One blade of a two-blade lifting propeller, 762 mm across with a nominal 9 inches of pitch, for a crop-spraying drone. This rotor turns clockwise seen from above.

- The blade swings freely on an upright pivot 27 mm from the rotor's axis, up to 99° each way.
- At the pivot it holds a brass bush 15 mm across and 11.2 mm long, with a groove 3 mm wide and 0.5 mm deep round its middle. Only the bush may touch the shims above and below.
- From the bush's mid-height, the hub's bar is 6.1 mm below and its strap 6.9 mm above. The hub's central block is 20 mm wide and 18 mm from the pivot.
- Speed is 2,800 rpm in hover and 4,000 at most; lift is up to 66 N a blade.
- Sun, rain, chemical mist, 40 °C.
- 1,200 a year, with matched weights.

Twist, taper and repeatable weight at 1,200 a year call for injection moulding. Glass-filled PBT stays stiff when wet, which nylon doesn't.

The blade weighs about 93 g with its centre near 175 mm from the rotor's axis, so it pulls 0.093 x 0.175 x 419² = 2.9 kN at full speed. The root is a 32 mm disc, 6 mm thick, with a 20 mm boss. Beside the bush that leaves 126 mm², or 23 MPa on average. Its 16 mm radius clears the hub's block by 2 mm. Toward the blade the root is square, with corners 22.6 mm from the pivot. They swing past the block, but at 99° the root's side is only 0.2 mm from the block's corner, and at 100° it stops there.

The bush is moulded in. The plastic fills its groove, and the boss stops 0.2 mm short of each end, so the shims bear on brass.

The pitch angle falls from 18° near the root to 7° at the tip, 354 mm from the pivot, and the widest chord is 71 mm. The section is thickest at a fifth of the chord, which brings mass forward against flutter. That still needs a stand test with a hot blade.

The part in build123d (millimetres):

```python
"""Blade CW."""

import math
from build123d import *

PROP_R, BLADE_PIVOT = 381, 27
HUB_BAR = 59.5
BLADE_WASHER, DISC_GAP = 0.5, 0.8  # the stack between bar and strap is all metal: shim, bush, shim and a disc spring
ROOT_R, ROOT_T, ROOT_BOSS = 16, 6, 20
BUSH_D = 15
BUSH_PROUD = 0.2
BUSH_GROOVE = (14, 3)
STRAP_Z = 72.5
BUSH_L = STRAP_Z - HUB_BAR - DISC_GAP - 2 * BLADE_WASHER
BLADE_ROWS = [  # from the pivot, leading edge, trailing edge, thickness, edge land, pitch angle, rise
    (12, 15, -15, 5.6, 5.2, 0, 0), (28, 14.5, -15.5, 5.9, 4.5, 4, 0), (48, 16, -23, 6, 2.4, 13, 0), (73, 19, -38, 5.9, 1.2, 18, 0.5),
    (100, 22, -46, 5.8, 0.8, 16, 1.5), (130, 23, -46, 5.6, 0.8, 13, 3), (165, 23, -42, 5.3, 0.8, 11, 4.5), (200, 22.5, -38, 5, 0.8, 10, 6),
    (240, 22, -33, 4.5, 0.8, 9, 8), (280, 21, -29, 3.9, 0.8, 8, 10), (315, 19.5, -26, 3.1, 0.8, 7.5, 12), (340, 15, -22, 2.3, 0.8, 7, 13.5),
    (PROP_R - BLADE_PIVOT, 5, -14, 1.5, 0.8, 7, 14)]


def tan(angle):
    return math.tan(math.radians(angle))


def outline(points):
    """A polygon that faces up, whichever way its points run."""
    turn = sum(a[0] * b[1] - a[1] * b[0] for a, b in zip(points, [*points[1:], points[0]]))
    return Face(Wire.make_polygon(points if turn > 0 else points[::-1]))


def turned(points):
    """The section (radius, z) of a round piece."""
    return Plane.XZ * outline(points)


BLADE_STEPS = [0, 0.1, 0.22, 0.38, 0.56, 0.78, 1]  # the splines' parameters at the points of a section


def camber_line(row, hand):
    """Points along the middle of a blade section from its leading edge, each with the half thickness there."""
    x, lead, trail, thick, land, angle, rise = row
    points = []
    for f in (0, 0.04, 0.14, 0.3, 0.5, 0.75, 1):
        y = lead + (trail - lead) * f
        camber = 0.16 * (lead - trail) * f * (1 - f) * min(angle / 6, 1)
        points.append((Vector(x, hand * y, rise + y * tan(angle) + camber), (land + (thick - land) * 3.5 * math.sqrt(f) * (1 - f) ** 2) / 2))
    return points


def bush_outside():
    """Half the section of a blade's bush, from its lower end up; the groove keys it in the root."""
    r, end, (waist, wide) = BUSH_D / 2, BUSH_L / 2, BUSH_GROOVE
    return [(r, -end), (r, -wide / 2), (waist / 2, -wide / 2), (waist / 2, wide / 2), (r, wide / 2), (r, end)]


hand = -1
bushed = True

sections = []
for row in BLADE_ROWS:
    upper, lower = ([p + Vector(0, 0, side * h) for p, h in camber_line(row, hand)] for side in (1, -1))
    sections.append(Face(Wire([Edge.make_spline(upper, parameters=BLADE_STEPS), Edge.make_line(upper[-1], lower[-1]),
                               Edge.make_spline(lower, parameters=BLADE_STEPS), Edge.make_line(lower[0], upper[0])])))
with BuildPart() as piece:
    with BuildSketch():
        Circle(ROOT_R)
        Rectangle(16, 2 * ROOT_R, align=(Align.MIN, Align.CENTER))
    extrude(amount=ROOT_T / 2, both=True, taper=1)
    with BuildSketch():
        Circle(ROOT_BOSS / 2)
    extrude(amount=BUSH_L / 2 - BUSH_PROUD, both=True, taper=2)
    loft(sections)
    if bushed:
        revolve(turned([(0, -BUSH_L / 2), *bush_outside(), (0, BUSH_L / 2)]), Axis.Z, mode=Mode.SUBTRACT)

result = piece.part
```
